Inside the nose of a tracked machine, something must carry the boom's pull from the front wall back into the hull. 8 a year, two per machine.

Datum: front face of the bulkhead (x 0) and top of the deck (z 0).

- Front wall: 20 mm thick, inner face at x 470, from z 382 up to about 840.
- Sloping front plate: inner face from x 832 at z 0 to x 470 at z 382.
- Below the deck, in the same plane, stands a 20 mm hull wall.
- A boom fork is welded to the wall's outside from z 415 to 805. Its two plates, 25 mm each, stand either side of this part: their middles are 97 mm from its own toward the machine's middle, and 57 mm outward. Its pin is at x 690, z 605.
- Load per fork: up to 100 kN upward and 58 kN forward, together.
- Hoses and cables cross the plane between x 140 and 380, z 120 and 525.
- Dry, oily, welded in for life.

The fork's load arrives at the front wall and has to reach the bulkhead and the hull wall below. A single flat plate in the hull wall's plane does this most directly: it is welded to front wall, sloping plate, deck and bulkhead, and works in its own plane. A tube strut would load the front wall at one point.

It is S355, 20 mm, cut by laser. The top edge is at z 810, just above the fork's foot, so the plate reaches the foot's whole height. Alone it would not back the fork's plates, though: they stand to its sides, and the front wall would have to carry their load across in bending. At the foot's lower end the two pull with 58,000 / 390 + 6 × 100,000 × 200 / 390² = 938 N per mm of height. Half of that, 87 mm from this part's face, would bend a strip of the wall to 469 × 87 / (20² / 6) = 612 MPa, and S355 of this thickness yields at 345. The sloping plate close below relieves the wall, but by how much is not worked out.

So the part has four level ribs of 20 mm plate: a pair at z 440 and a pair at z 780, welded to it and to the front wall. They are 80 mm deep from the wall, and reach 105 mm from either face. The inboard fork plate needs 100 mm of that; the outboard ribs are as long so that one part serves both sides of the machine. The most loaded rib bends to 44 kN × 87 mm / 21,300 mm³ = 180 MPa.

Hoses need a way through. The opening is 310 × 490 mm with corners of 40 mm radius, which avoid sharp notches; corners of 80 mm would reach into the hoses' range. Its front edge is at x 390, 10 mm clear of that range. At x 380, just where the range ends, a hose could chafe on the cut edge. Both edges of the opening are broken by 1 mm. The lower ribs end flush with its front edge and are drawn square, so their rear edges must be broken by 1 mm too before they are welded on. The hoses' designer is asked for clips that keep the foremost hoses within their range. The opening leaves a strip 240 mm deep above and 80 mm below. The upper strip could not take the load alone: the pin is 610 mm ahead of the opening's rear end, so bending there would be 100 kN × 610 mm / 192,000 mm³ = 318 MPa, and the forward pull, 85 mm below the strip's middle, would add 38. That is past yield.

The 80 mm of plate ahead of the opening takes the 100 kN down to the sloping plate instead, at 100,000 / (80 × 20) = 63 MPa, and the front wall stiffens it against bending. The pin stands 260 mm ahead of that plate's middle, which gives 26 kNm. The upper strip and the sloping plate's top edge, 308 mm apart, hold this with 84 kN each, or 18 MPa in the strip. The forward pull, 223 mm above that edge, takes 42 kN off the strip and adds 16 kN at the edge. The 100 kN there shear the 80 mm of plate at 100,000 / (80 × 20) = 63 MPa.

The part in FreeCAD (millimetres):

```python
"""Nose web with its ribs, drawn flat: X forward, Y up, thickness along Z. The brief's datum (x 0, z 0) lies at x 1620, y 930 here."""

import FreeCAD as App
import Part
from FreeCAD import Vector
from math import radians, sin, tan

CHASSIS = 20
FRONT = 2110
SILL = 910
CHIN = 1320
GLACIS = 46.5
DECK = SILL + CHASSIS


def on_glacis(z, depth=0):
    return FRONT + (CHIN - z) / tan(radians(GLACIS)) - depth / sin(radians(GLACIS)), z


BULKHEAD_X = 1600
NOSE_RIB, NOSE_RIB_Z = (80, 105), (DECK + 440, DECK + 780)  # depth from the front wall, and reach from either face; heights
HOSE_EDGE = 1  # the opening's edges are broken so far for the hoses

back = BULKHEAD_X + CHASSIS
toe = on_glacis(DECK, CHASSIS)
front = FRONT - CHASSIS
corner = (front, DECK + (toe[0] - front) * tan(radians(GLACIS)))

# takes the boom brackets' load into the chassis
points = [(back, DECK), toe, corner, (front, 1740), (back, 1740)]
profile = Part.makePolygon([Vector(x, y, 0) for x, y in points + points[:1]])
part = Part.Face(profile).extrude(Vector(0, 0, CHASSIS))

x0, x1 = back + 80, front - NOSE_RIB[0]
y0, y1 = DECK + 80, 1500
opening = Part.makeBox(x1 - x0, y1 - y0, CHASSIS, Vector(x0, y0, 0))
uprights = [e for e in opening.Edges if abs(e.CenterOfMass.z - CHASSIS / 2) < 0.01]
part = part.cut(opening.makeFillet(40, uprights)).Solids[0]

# the opening's edges on both faces of the web
rim = [
    e for e in part.Edges
    if abs(e.CenterOfMass.z - CHASSIS / 2) > CHASSIS / 2 - 0.01
    and x0 - 1 < e.CenterOfMass.x < x1 + 1
    and y0 - 1 < e.CenterOfMass.y < y1 + 1
]
part = part.makeChamfer(HOSE_EDGE, rim)

# a pair of ribs, welded on behind the fork's plates
ribs = [
    Part.makeBox(NOSE_RIB[0], CHASSIS, CHASSIS + 2 * NOSE_RIB[1], Vector(x1, z - CHASSIS / 2, -NOSE_RIB[1]))
    for z in NOSE_RIB_Z
]

result = part.multiFuse(ribs).removeSplitter()
Part.show(result)
```
